Design the mounting flange of an electric cylinder with two guide rods. It ties the cylinder body and both guides to the customer's machine.

All positions are from the cylinder axis:
- Machine: four M8 screws on 154 x 50 mm and four 4 mm pins on 104 x 46 mm.
- Body, behind: a round nose, 39.92 mm in diameter and 16 mm long, which must not stand out at the front. M8 x 55 screws on a 46.5 mm square pass through a 30 mm cover into threads 18 mm deep. Their heads must not stand out either.
- Guides: two tubular bush housings at 53 mm left and right, 33.05 mm outside, with a 35 mm shoulder behind. They are shrunk in and must stay parallel.

Peak thrust is 2,150 N either way. A 100 N payload acts up to 263 mm in front. Indoor use; 600 a year.

The flange has to keep three bores parallel and pass thrust sideways to the machine screws. I mill it from 6061 plate, bore the guide seats in one set-up, and anodise it with the fits masked.

At 18 mm thick it swallows the 16 mm nose. Counterbores 8.5 mm deep hide the screw heads and leave 9.5 mm under them, so the screws reach 15.5 mm into their threads.

Peak thrust bends it by 1,075 N x 53.75 mm = 57,800 N mm. At the 40 mm centre bore, 30 mm of width remains: 57,800 / (30 x 18² / 6) = 36 MPa, without counting the body's help.

The guide seats are 33 mm H6, placed within 0.03 mm, and 0.3 mm chamfers lead the housings in. The outline of 174 x 70 mm leaves 5.5 mm of metal outside the 9 mm machine holes.

The model, in CadQuery:

```python
"""Flange."""

import cadquery as cq

EDGE, LEAD_IN = 0.5, 0.3  # chamfers: outer edges, mouths of fits
CLEAR = {3: 3.4, 4: 4.5, 5: 5.5, 8: 9}
CBORE = {4: (8, 4.5), 5: (9.5, 5.5), 8: (14, 8.5)}  # diameter, depth
PLATE_R = 1
FLANGE_W, FLANGE_H, FLANGE_T = 174, 70, 18
FLANGE_HOLES, FLANGE_PINS, FLANGE_PIN = (154, 50), (104, 46), 4
GUIDE_D = 20
GUIDE_SPAN = 106
HOLDER_D = 33
BOLT_SQUARE = 46.5
NOSE_D = 40


def grid(w, h):
    return [(-w / 2, -h / 2), (w / 2, -h / 2), (w / 2, h / 2), (-w / 2, h / 2)]


def pair(span):
    return [(-span / 2, 0), (span / 2, 0)]


GUIDES, BOLTS = pair(GUIDE_SPAN), grid(BOLT_SQUARE, BOLT_SQUARE)


def slab(w, h, r, length):
    return (
        cq.Workplane("XY")
        .box(w, h, length, centered=(True, True, False))
        .edges("|Z")
        .fillet(r)
        .faces("<Z or >Z")
        .edges()
        .chamfer(EDGE)
    )


result = (
    slab(FLANGE_W, FLANGE_H, PLATE_R, FLANGE_T)
    .faces("<Z")
    .workplane(origin=(0, 0, 0))
    .hole(NOSE_D)
    .pushPoints(GUIDES)
    .hole(HOLDER_D)
    .edges("%CIRCLE")
    .filter(lambda e: e.radius() > GUIDE_D / 2)
    .chamfer(LEAD_IN)
    .pushPoints(BOLTS)
    .cboreHole(CLEAR[8], CBORE[8][0], CBORE[8][1])
    .pushPoints(grid(*FLANGE_HOLES))
    .hole(CLEAR[8])
    .pushPoints(grid(*FLANGE_PINS))
    .hole(FLANGE_PIN)
)
```
